- Two doors close against this part, which carries the magnets that hold them. One is needed at the sill and one at the lintel: 2,000 a year.
- Datum: middle of the opening's edge, in the plane of the doors' front faces; y runs into the cabinet, z into the opening.
- The pan rim to which it is fixed has its inner face at y -1.3 and runs away from the opening, at least 33 mm high.
- The closed doors' rear faces lie at y 24; their ends start at z 2.5.
- Magnets: 16 mm across, 4.5 mm thick, centred at x ±11, z 14, each held by an M3 screw from the front.
- At the sill, M4 earth studs stand at x ±350, z 14.
- Door jambs stand at x ±398.75.
- Each magnet pulls with 14 N. Indoors, dry.

A Z section does the whole job: one leg lies behind the rim, a flat web reaches back, and a lip stands up behind the doors. It is laser cut from 1 mm DC01, folded, spot welded to the pan and coated with it.

The magnet thickness sets the depth. The lip's front face is at 24 + 4.5 = 28.5 mm, so a magnet on it just touches the closed door. The lip is 24 mm high, because the magnet reaches from z 6 to 22. It also stands behind the 2.5 mm gap at the door's end.

The 18 mm leg gives room for spot welds. At 795.5 mm long, the rail stops 1 mm short of each jamb.

Holes of 4.2 mm take self-clinching M3 nuts, so the magnets can be changed from the front. Holes of 4 mm take clinched earth studs. Nuts and studs go in before coating, so their threads are masked, and so is the lip's front face round each earth stud, where the strap's lug must lie on bare steel. The same rail fits top and bottom.

The part in FreeCAD (millimetres):

```python
"""Stop rail."""

import FreeCAD as App
import Part
from FreeCAD import Vector

M3_CLINCH = 4.2
M4_STUD = 4
DOOR_W = 395
GAP = 2.5
DOOR_D = 24
JAMB_X = DOOR_W + 1.5 * GAP
PAN_T = 1.2
RIM_STEP = PAN_T + 0.1  # from the doors' front faces out to the inner face of the pan rim
RAIL_T, RAIL_LEG, RAIL_LIP, RAIL_EARTH_X = 1, 18, 24, 350
MAGNET_H = 4.5
MAGNET_X = 11
MAGNET_Z = 14
RAIL_D = DOOR_D + MAGNET_H


def fillet_bends(shape, corners, radius):
    """Round the long edges that run through the given (y, z) corners."""
    centres = [Vector(0, y, z) for y, z in corners]
    edges = [e for e in shape.Edges if any(e.CenterOfMass.distanceToPoint(c) < 0.01 for c in centres)]
    return shape.makeFillet(radius, edges)


# Section of folded sheet; inside radii are RAIL_T
section = [
    (RAIL_D, RAIL_LIP),
    (RAIL_D, 0),
    (-RIM_STEP, 0),
    (-RIM_STEP, -RAIL_LEG),
    (-RIM_STEP + RAIL_T, -RAIL_LEG),
    (-RIM_STEP + RAIL_T, -RAIL_T),
    (RAIL_D + RAIL_T, -RAIL_T),
    (RAIL_D + RAIL_T, RAIL_LIP),
]
half_length = JAMB_X - 1
points = [Vector(-half_length, y, z) for y, z in section]
rail = Part.Face(Part.makePolygon(points + points[:1])).extrude(Vector(2 * half_length, 0, 0))
rail = fillet_bends(rail, [section[2], section[6]], 2 * RAIL_T)
rail = fillet_bends(rail, [section[1], section[5]], RAIL_T)

holes = []
for hole_x, diameter in ((MAGNET_X, M3_CLINCH), (RAIL_EARTH_X, M4_STUD)):
    for x in (-hole_x, hole_x):
        holes.append(Part.makeCylinder(diameter / 2, RAIL_T + 2, Vector(x, RAIL_D - 1, MAGNET_Z), Vector(0, 1, 0)))

result = rail.cut(holes)
Part.show(result)
```
